Drawer slides in a tool cabinet need something to be riveted to, front and rear on both sides: 12,000 pieces a year. Measure depth from the cabinet's middle and width inboard from the side panel's inner face. The piece is welded to the panel between 138 mm, where its holes end, and 159 mm, where its flange begins. That flange reaches 9.2 mm inboard. The post's face lies 11.2 mm inboard, from 192 mm outward, with four 4 mm rivets at 200 mm, 117 and 273 mm above and below mid-height; welded posts scatter by about 1 mm in depth. Slide rivets sit at 166 mm, at heights of +312, +234, +156, +78, 0, -78 and -234 mm, and the slides' backs must lie within 1.5 mm of the post's face. One slide rivet bears up to 300 N.

The piece has to step from the panel over its flange to the post, so it is a Z. In 1.2 mm DC01 its web lies flat on the post's face, 2 mm clear of the flange, and puts the slides 1.2 mm inboard of the post. The other leg is a lap for spot welds, kept between the panel's holes and its flange.

I put a 4.3 mm hole at every 78 mm pitch, nine in all, though the slides need only seven. The pattern is then the same when the piece is turned end for end, and one shape serves front, rear, left and right. That makes a compound blanking die worthwhile.

The four holes to the post are level slots, 7 x 4.3 mm. They take up the posts' scatter in depth and still carry weight on their flanks. At 300 N a slide rivet bears on its hole with 300 / (4 x 1.2) = 63 MPa.

The model, in FreeCAD:

```python
"""Upright.

The origin is at mid-height on the slide rivets' line, 166 mm from the cabinet's middle, and on the face that
the slides lie on, 12.4 mm inboard of the panel's inner face. y runs toward the cabinet's middle, x toward the panel.
"""

import FreeCAD as App
import Part
from FreeCAD import Vector

THIN = 0.8
FRAME = 1.2
LAP = 12  # spot-welded flanges
RIVET = 4
RIVET_HOLE = 4.3
RIVET_SLOT = 7  # lies level, under the rivet's head
OPENING_X, PANEL_X, POST_Y = 300, 312, 161
PITCH = 78
SLIDE_X, SLIDE_DROP = OPENING_X - FRAME, 30
UPRIGHT_Y = 166
SIDE_RIVET_Y, SIDE_RIVETS = 200, [PITCH * k for k in (-3.5, -1.5, 1.5, 3.5)]  # upright to post, between the slides

step, reach = UPRIGHT_Y - POST_Y + 6, PANEL_X - THIN - SLIDE_X
back, front = UPRIGHT_Y - SIDE_RIVET_Y - 2 * RIVET, step + LAP + 3
half_height = 4 * PITCH + SLIDE_DROP


def near(shape, x, y):
    return min(shape.Edges, key=lambda edge: edge.CenterOfMass.distanceToPoint(Vector(x, y, 0)))


profile = Part.makePolygon([
    Vector(x, y, -half_height)
    for x, y in [
        (FRAME, back),
        (FRAME, step),
        (reach, step),
        (reach, front),
        (reach - FRAME, front),
        (reach - FRAME, step + FRAME),
        (0, step + FRAME),
        (0, back),
        (FRAME, back),
    ]
])
part = Part.Face(profile).extrude(Vector(0, 0, 2 * half_height))
# inside and outside of the two bends
part = part.makeFillet(FRAME, [near(part, FRAME, step), near(part, reach - FRAME, step + FRAME)])
part = part.makeFillet(2 * FRAME, [near(part, 0, step + FRAME), near(part, reach, step)])

holes = [
    Part.makeCylinder(RIVET_HOLE / 2, FRAME, Vector(0, 0, PITCH * k), Vector(1, 0, 0))
    for k in range(-4, 5)
]

r, h = RIVET_HOLE / 2, (RIVET_SLOT - RIVET_HOLE) / 2
outline = Part.Wire([
    Part.Arc(Vector(0, h, -r), Vector(0, h + r, 0), Vector(0, h, r)).toShape(),
    Part.LineSegment(Vector(0, h, r), Vector(0, -h, r)).toShape(),
    Part.Arc(Vector(0, -h, r), Vector(0, -h - r, 0), Vector(0, -h, -r)).toShape(),
    Part.LineSegment(Vector(0, -h, -r), Vector(0, h, -r)).toShape(),
])
slot = Part.Face(outline).extrude(Vector(FRAME, 0, 0))  # takes up the scatter of the welded posts
slots = [slot.translated(Vector(0, UPRIGHT_Y - SIDE_RIVET_Y, z)) for z in SIDE_RIVETS]

result = part.cut(holes + slots)
Part.show(result)
```
